Design the belly of a toy quadcopter, which houses a battery 17 mm wide, 8 mm high and 30.5 mm long. The user pushes it in from the tail and takes it out by hand, without tools or pulling its leads; in a knock it pushes back with 3.3 N. From the middle of the body's axle (x along it, nose toward −y, z up), the battery's underside lies at z −12.45 and its front at y −13.7. A flat nylon frame, 23.8 mm wide, rests on the shell at z −3.6, with 4 mm wide arms leaving at 45° toward (±21.5, ±21.5). Sleeves of 2.2 mm diameter, which turn on the axle, pass out through both flanks. Screws of 1.4 mm come down at (±10.5, 4.6) to z −7.8; others, with 2.7 mm heads, go up at (±5.5, −16.4). A canopy meets it at z −0.2, with a rounded point at y −22.7, 28.4 mm wide at y −14 and 24.8 mm at y 20.8. The nose should look as if it had two lamps, at x ±1.9. Make 200,000 a year.

The battery's latch decides this shell. A separate door could be lost, so the latch is moulded into the belly, in ABS like the rest.

- A tongue 12 mm wide and 1.2 mm thick is freed by two slots from y 2.5 to the tail. Its barb stands 1.6 mm high, 0.7 mm behind the battery, with a steep face against the push.
- A tab behind the barb draws it down. Two brackets stop the tongue after 1.9 mm, just past release, at an estimated 1.2% strain, still to be tested.
- A 10 × 10 mm window in the belly lets a thumb slide the battery out.
- Ribs leave 0.4 to 0.5 mm beside the battery, and the rear pair opens out to lead it in. The screw wells at the nose are its front stop.
- Walls are 0.95 mm. Notches seat the arms and clear the axle's sleeves, four rib tips stand 1.2 mm above the seam to locate the canopy, and two windows in the chin look like lamps.
- The ribs that carry these tips are 0.8 mm deep (`LIP_T`), so that the front pair leaves 0.19 mm beside the frame's edges. At the walls' 0.95 mm it would leave only 0.04 mm, and damp nylon swells by more.
- The mould opens downward. One side core from the tail forms the gaps between tongue and brackets.

CAD program (CadQuery, mm):

```python
"""Lower shell."""

import math
import cadquery as cq

DRAFT = 0.7
LEAD_IN = 0.3
PLAY = 0.15
SEAM_Z = -0.2                                   # tops of the arms and seam of the shells
DECK_Z = -3.6
ARM_WIDTH = 4.0
PILOT_D = 1.1
CLEAR_D = 1.6
POST_D = 3.0
PILOT_LENGTH = 7.0
NOSE_SCREWS = [(side * 5.5, -16.4) for side in (1, -1)]
REAR_SCREWS = [(side * 10.5, 4.6) for side in (1, -1)]
WALL = 0.95
PLAN = [(0, -22.8), (7.4, -19.7), (14.4, -14.0), (12.4, 20.8)]     # half outline at the seam
SHELL_DRAFT = 2.5
CORNER_R = 1.6
FLANK_X, NOTCH_REACH = 13.5, 2.4                # the flank at the axle; how far a notch is cut to either side of a wall
ARCH_WIDTH = 3.6
ARCH_BOTTOM = -2.0
BELLY_Z, BELLY_R = -13.4, 3.7
CHIN = [(-22.9, 0.0), (-20.2, -7.6), (-15.4, BELLY_Z)]
TAIL_RAKE = 11
LAMP_X, LAMP_WIDTH, LAMP_TOP, LAMP_BACK = 1.9, 1.9, -3.4, -19.7
WELL_D = 3.1
GUIDE_YS = (-7.0, 15.0)                         # ribs beside the pack
LIP_T, LIP_HEIGHT = 0.8, 1.2                    # thinner than the walls, to clear the frame when its nylon swells
GUIDE_RAMP = (13.0, 25)                         # y at which the rear ribs begin to open out to the flanks, and their angle
THUMB_WINDOW, THUMB_Y = (10.0, 10.0), -8.2      # a thumb slides the pack out through the belly
TONGUE_WIDTH, TONGUE_T, TONGUE_SLOT, TONGUE_ROOT, TONGUE_PAD = 12.0, 1.2, 1.0, 2.5, 4.5
TAB_WIDTH, BARB_HEIGHT, BARB_LAND, BARB_ANGLE, TAB_DROP, TAB_LIP = 7.0, 1.6, 0.8, 35, 1.8, 1.2
STOP_TRAVEL, STOP_LAP, STOP_YS = 1.9, 1.1, (15.0, 18.0)
PACK, PACK_FRONT, PACK_PLAY, PACK_END_PLAY = (17.0, 30.5, 8.0), -13.7, 0.5, 0.7
PACK_Z = BELLY_Z + WALL
BARB_Y = PACK_FRONT + PACK[1] + PACK_END_PLAY


def lean(height, degrees=DRAFT):
    """How far a drafted wall moves over its height."""
    return abs(height) * math.tan(math.radians(degrees))


def both_sides(half):
    """A whole outline from its half on +x."""
    return half + [(-x, y) for x, y in reversed(half) if x]


def flipped(points):
    return [(-x, y) for x, y in reversed(points)]


def drafted(outline, top, bottom, degrees):
    """A body that narrows downwards from an outline in plan, or widens if the draft is negative."""
    foot = outline.offset2D(-lean(top - bottom, degrees), "intersection")[0]
    return cq.Workplane(obj=cq.Solid.makeLoft([outline.translate((0, 0, top)), foot.translate((0, 0, bottom))], True))


def hull(wall, top=SEAM_Z):
    """The lower shell's outer body, or with a wall given, the room inside it; both run on past the tail."""
    (x0, y0), (x1, y1) = PLAN[-2:]
    beyond = (x1 + (x1 - x0) / 4, y1 + (y1 - y0) / 4)
    outline = cq.Wire.makePolygon(both_sides(PLAN[:-1] + [beyond]), close=True)
    profile = (
        cq.Workplane("YZ")
        .moveTo(*CHIN[0])
        .threePointArc(CHIN[1], CHIN[2])
        .lineTo(CHIN[-1][0] + 5, BELLY_Z - 4)
        .lineTo(40, BELLY_Z - 4)
        .lineTo(40, 5)
        .lineTo(CHIN[0][0] - 0.5, 5)
        .close()
    )
    if wall:
        outline = outline.offset2D(lean(top - SEAM_Z, SHELL_DRAFT) - wall, "intersection")[0]
        profile = profile.offset2D(-wall, "intersection")
    body = drafted(outline, top, BELLY_Z + wall, SHELL_DRAFT)
    body = body.edges("<Z").filter(lambda e: e.Length() > 30).fillet(BELLY_R - wall)
    body = (
        body.edges()
        .filter(lambda e: e.BoundingBox().ymax < 0 and e.BoundingBox().zlen > 1)
        .fillet(CORNER_R - wall)
    )
    return body.intersect(profile.extrude(20, both=True))


def tail_cut():
    """All that lies behind the lower shell's raked, open tail."""
    y = PLAN[-1][1]
    return (
        cq.Workplane("YZ")
        .polyline([(y + lean(3, TAIL_RAKE), SEAM_Z + 3), (y - lean(16, TAIL_RAKE), SEAM_Z - 16), (40, SEAM_Z - 16), (40, SEAM_Z + 3)])
        .close()
        .extrude(20, both=True)
    )


def shell_notches():
    """Seats for the four arms, and the foot of the axle's arch."""
    seats = (
        cq.Workplane("XY", origin=(0, 0, DECK_Z))
        .polarArray(FLANK_X * math.sqrt(2), 45, 360, 4)
        .rect(4 * NOTCH_REACH, ARM_WIDTH + 2 * PLAY)
        .extrude(5, taper=-1)
    )
    arch = (
        cq.Workplane("XY", origin=(0, 0, ARCH_BOTTOM))
        .pushPoints([(FLANK_X, 0), (-FLANK_X, 0)])
        .rect(2 * NOTCH_REACH, ARCH_WIDTH)
        .extrude(3, taper=-2)
    )
    return seats.union(arch)


def lamp_windows():
    """Two pockets that rise through the sloping chin, and open as windows."""
    outlines = cq.Workplane().pushPoints([(LAMP_X, LAMP_BACK - 2), (-LAMP_X, LAMP_BACK - 2)]).rect(LAMP_WIDTH, 4).vals()
    right, left = (drafted(outline, LAMP_TOP, LAMP_TOP - 8, -1) for outline in outlines)
    return right.union(left)


def seam_lips():
    """Four ribs up the flanks, whose tips stand above the seam and locate the canopy."""
    (x0, y0), (x1, y1) = PLAN[-2:]
    pairs = []
    for y in GUIDE_YS:
        inside, depth = x0 + (x1 - x0) * (y - y0) / (y1 - y0) - WALL, SEAM_Z - DECK_Z + 1
        foot, tip = inside - lean(depth, SHELL_DRAFT), inside - PLAY
        outline = [(foot - LIP_T, DECK_Z - 1), (foot + 0.3, DECK_Z - 1), (inside + 0.3, SEAM_Z), (tip, SEAM_Z), (tip - 0.05, SEAM_Z + LIP_HEIGHT - LEAD_IN),
                   (tip - LEAD_IN, SEAM_Z + LIP_HEIGHT), (inside - LIP_T, SEAM_Z + LIP_HEIGHT)]
        pairs.append(
            cq.Workplane("XZ", origin=(0, y, 0))
            .polyline(outline).close()
            .polyline(flipped(outline)).close()
            .extrude(WALL / 2 - 0.02, both=True)
        )
    return pairs[0].union(pairs[1])


def pack_guides():
    """Outlines of the ribs beside the pack. The rear pair opens out to the flanks, and leads the pack in."""
    side, (front, rear), (knee, angle) = PACK[0] / 2 + PACK_PLAY, GUIDE_YS, GUIDE_RAMP
    mouth, wall = PLAN[-1][1], FLANK_X + 1
    ramp = [(side, knee - WALL), (side + WALL, knee - WALL), (side + WALL + LEAD_IN, rear - WALL / 2), (wall, rear - WALL / 2),
            (wall, mouth), (side + lean(mouth - knee, angle), mouth), (side, knee)]
    ramps = [cq.Wire.makePolygon(points, close=True) for points in (ramp, flipped(ramp))]
    return ramps + cq.Workplane().pushPoints([(side + 3, front), (-side - 3, front)]).slot2D(6, WALL).vals()


def latch():
    """The tongue's thick part, with the barb behind the pack; the barb's lead-in runs on down as the tab that frees it."""
    under, crest, tab = PACK_Z - TONGUE_T, PACK_Z + BARB_HEIGHT, PACK_Z - TAB_DROP
    slope = math.tan(math.radians(BARB_ANGLE))
    floor_y, tab_y = (BARB_Y + BARB_LAND + (crest - z) / slope for z in (PACK_Z, tab))
    tongue = (
        cq.Workplane("YZ")
        .polyline([(TONGUE_ROOT - TONGUE_PAD, BELLY_Z), (TONGUE_ROOT - TONGUE_PAD + 1, under), (STOP_YS[1] + 1, under), (STOP_YS[1] + 1, PACK_Z),
                   (TONGUE_ROOT - TONGUE_PAD, PACK_Z)])
        .close()
        .extrude(TONGUE_WIDTH / 2, both=True)
    )
    barb = (
        cq.Workplane("YZ")
        .polyline([(BARB_Y, under), (floor_y - LEAD_IN, under), (tab_y - LEAD_IN, tab - TONGUE_T), (tab_y + TAB_LIP, tab - TONGUE_T), (tab_y + TAB_LIP, tab),
                   (tab_y, tab), (BARB_Y + BARB_LAND, crest), (BARB_Y + 0.05, crest), (BARB_Y, PACK_Z)])
        .close()
        .extrude(TAB_WIDTH / 2, both=True)
        .edges("|X")
        .filter(lambda e: e.Center().z > crest - 0.01 or e.Center().y > tab_y + 0.01)
        .fillet(LEAD_IN)
    )
    return tongue.union(barb)


def latch_stops():
    """Two brackets under the belly, which reach in below the tongue's edges."""
    leg, tip, seat = TONGUE_WIDTH / 2 + TONGUE_SLOT, TONGUE_WIDTH / 2 - STOP_LAP, PACK_Z - TONGUE_T - STOP_TRAVEL
    outline = [(leg, BELLY_Z), (leg, seat), (tip, seat), (tip, seat - WALL), (leg + WALL, seat - WALL), (leg + WALL + LEAD_IN, BELLY_Z)]
    return (
        cq.Workplane("XZ", origin=(0, STOP_YS[1], 0))
        .polyline(outline).close()
        .polyline(flipped(outline)).close()
        .extrude(STOP_YS[1] - STOP_YS[0])
    )


depth = DECK_Z - BELLY_Z
shell = hull(0).cut(hull(WALL, SEAM_Z + 1))

# Screw wells, bosses and the ribs that guide the pack
outlines = pack_guides()
for x, y in NOSE_SCREWS:
    dx = math.copysign(0.5, x)
    boss_d = WELL_D + 2 * WALL
    boss = cq.Workplane().moveTo(x + dx, y - 1).slot2D(2 * math.hypot(dx, 1) + boss_d, boss_d, math.degrees(math.atan2(1, -dx)))
    outlines.append(boss.val())
for x, y in REAR_SCREWS:
    outlines.append(cq.Workplane().moveTo(x + math.copysign(2, x), y).slot2D(4 + POST_D, POST_D).val())
room = hull(WALL / 2)
for outline in outlines:
    shell = shell.union(drafted(outline, DECK_Z, BELLY_Z, -DRAFT).intersect(room))

down = cq.Vector(0, 0, -1)
for x, y in NOSE_SCREWS:
    shell = shell.cut(cq.Workplane(obj=cq.Solid.makeCone(WELL_D / 2, WELL_D / 2 + lean(depth), depth, cq.Vector(x, y, DECK_Z - WALL), down)))
    shell = shell.cut(cq.Workplane("XY", origin=(x, y, DECK_Z)).circle(CLEAR_D / 2).extrude(-WALL))
for x, y in REAR_SCREWS:
    shell = shell.cut(cq.Workplane("XY", origin=(x, y, DECK_Z)).circle(PILOT_D / 2).extrude(-PILOT_LENGTH))
    shell = shell.cut(cq.Workplane(obj=cq.Solid.makeCone(CLEAR_D / 2, PILOT_D / 2, LEAD_IN, cq.Vector(x, y, DECK_Z), down)))

# The slots that free the tongue, and the thumb's window
tongue_slots = (
    cq.Workplane("XY", origin=(0, 0, BELLY_Z))
    .pushPoints([(side * (TONGUE_WIDTH + TONGUE_SLOT) / 2, TONGUE_ROOT + 10) for side in (1, -1)])
    .slot2D(20, TONGUE_SLOT, 90)
    .extrude(WALL)
)
thumb_window = (
    cq.Workplane("XY", origin=(0, THUMB_Y, BELLY_Z))
    .rect(*THUMB_WINDOW)
    .extrude(WALL)
    .edges("|Z")
    .fillet(3)
)
shell = shell.cut(tongue_slots).cut(thumb_window)

shell = shell.union(seam_lips())
for cutter in (tail_cut(), shell_notches(), lamp_windows()):
    shell = shell.cut(cutter)
shell = shell.union(latch()).union(latch_stops())

result = shell
```
